- Closes the gear case on one side of a sewer crawler and carries the outer bearings of three wheel axles. 400 a year, left and right.
- Datum: the hull's side face and the middle axle. The face is flat over about 418 × 85 mm, with its lower front corner cut off at 45 degrees by 17 mm.
- The gear case opens in this face as five overlapping circles of 37.2 mm radius, at 0, ±70 and ±140 mm; the notches between them are rounded to 12.5 mm radius, which leaves the edge 22.8 mm above and below the axles' line there. An O-ring lies round them in a 2 mm wide groove in the hull, its centre line 2.3 mm outside the edge.
- Axles at 0 and ±140 mm. Bearings 15 × 32 × 9 stand 1 to 10 mm outside the face. Outboard of each comes a lip seal 22 × 32 × 7.
- Wheels turn from 10 mm outside the face, or 20 mm within 39 mm of an axle.
- Two idler pins, 9.96 mm thick, stand 2 mm proud at ±70 mm and locate the cover.
- A bail bracket lies on the outside, held by M4 screws 35, 97 and 113 mm ahead of the middle axle and 35.5 mm above it.
- A wheel's load puts up to 560 N on its outer bearing; 1 bar inside; sewage outside.

The bearings need 10 mm of depth and the seals 7 mm, but the rest of the cover only has to hold gas. So I mill a 4 mm plate, 410 × 84 mm, with three bosses of 42 mm diameter that rise 19 mm and stop 1 mm short of the wheels.

Each boss is bored from inside for the bearing and from outside for the seal, with a 1.5 mm rib between them. The wall round both is 5 mm. The bearing's 560 N spread over 32 × 9 mm is only 2 MPa, so 6061-T6 is ample, and anodising stands up to sewage.

Blind holes 2.3 mm deep take the idler pins without piercing the plate.

Everything is symmetrical about the middle axle, including the bevelled lower corners, so one piece serves both sides. Gas over at most 359 × 79 mm pushes with 2.8 kN, or 200 N on each of 14 countersunk M4 screws. Three of them also pass through the bail bracket.

The model, in CadQuery:

```python
"""Side cover. Built on the hull's side face: x along the hull, y down, z outward."""

import cadquery as cq

BOTH = (1, -1)
CLEARANCE = {2: 2.4, 2.5: 2.9, 3: 3.4, 4: 4.5, 5: 5.5, 6: 6.6, 8: 9}  # ISO 273
B6002 = (15, 32, 9)
SEAL_22 = (22, 32, 7)
LEAD = 0.5  # lead-in of bores and shaft ends
TIGHT = 0.01
HULL_Y = 62
COVER_X, COVER_Z, COVER_T, COVER_CHIN, COVER_R = 205, 42, 4, 12, 8
BOSS_D, BOSS_Y = 42, 81
COVER_ROW = 35.5
BAIL_SCREWS = (35, 97, 113)  # the bail's pivot lies between them
COVER_SCREWS = [(s * x, z) for s in BOTH for x, z in ((35, -COVER_ROW), (105, -COVER_ROW), (190, 22), (190, -22))]
WAIST_SCREWS = [(s * x, COVER_ROW) for s in BOTH for x in BAIL_SCREWS]
AXLE_PITCH = 140
AXLES, IDLERS = (AXLE_PITCH, 0, -AXLE_PITCH), (AXLE_PITCH / 2, -AXLE_PITCH / 2)
OUTER_BEARING_Y = 63
SLEEVE_Y = OUTER_BEARING_Y + B6002[2]
IDLER_PIN = (10, 26)
IDLER_PIN_Y = 38

boss = BOSS_Y - HULL_Y

plate = (
    cq.Workplane("XY")
    .rect(2 * COVER_X, 2 * COVER_Z)
    .extrude(COVER_T)
    .edges("|Z").edges(">Y").chamfer(COVER_CHIN)
    .edges("|Z").edges("<Y").fillet(COVER_R)
)
bosses = cq.Workplane("XY").pushPoints([(x, 0) for x in AXLES]).circle(BOSS_D / 2).extrude(boss)
cover = plate.union(bosses)

# Axle bore: bearing seat from the hull side, seal seat from outside
bearing_r, bearing_end = (B6002[1] - TIGHT) / 2, SLEEVE_Y + 0.1 - HULL_Y
seal_r, seal_end = SEAL_22[1] / 2, boss - (SEAL_22[2] + 0.4)
axle_bore = (
    cq.Workplane("XZ")
    .polyline([
        (0, 0),
        (bearing_r + LEAD, 0),
        (bearing_r, LEAD),
        (bearing_r, bearing_end),
        (28 / 2, bearing_end),
        (28 / 2, seal_end),
        (seal_r, seal_end),
        (seal_r, boss - LEAD),
        (seal_r + LEAD, boss),
        (0, boss),
    ])
    .close()
    .revolve(360, (0, 0, 0), (0, 1, 0))
)
for x in AXLES:
    cover = cover.cut(axle_bore.translate((x, 0, 0)))

idler_bores = (
    cq.Workplane("XY")
    .pushPoints([(x, 0) for x in IDLERS])
    .circle(IDLER_PIN[0] / 2)
    .extrude(IDLER_PIN_Y + IDLER_PIN[1] + 0.3 - HULL_Y)
)
cover = cover.cut(idler_bores)

# Countersunk M4 screws
cover = (
    cover.copyWorkplane(cq.Workplane("XY", origin=(0, 0, COVER_T)))
    .pushPoints([(x, -z) for x, z in COVER_SCREWS + WAIST_SCREWS])
    .cskHole(CLEARANCE[4], 2.24 * 4, 90)
)

result = cover
```
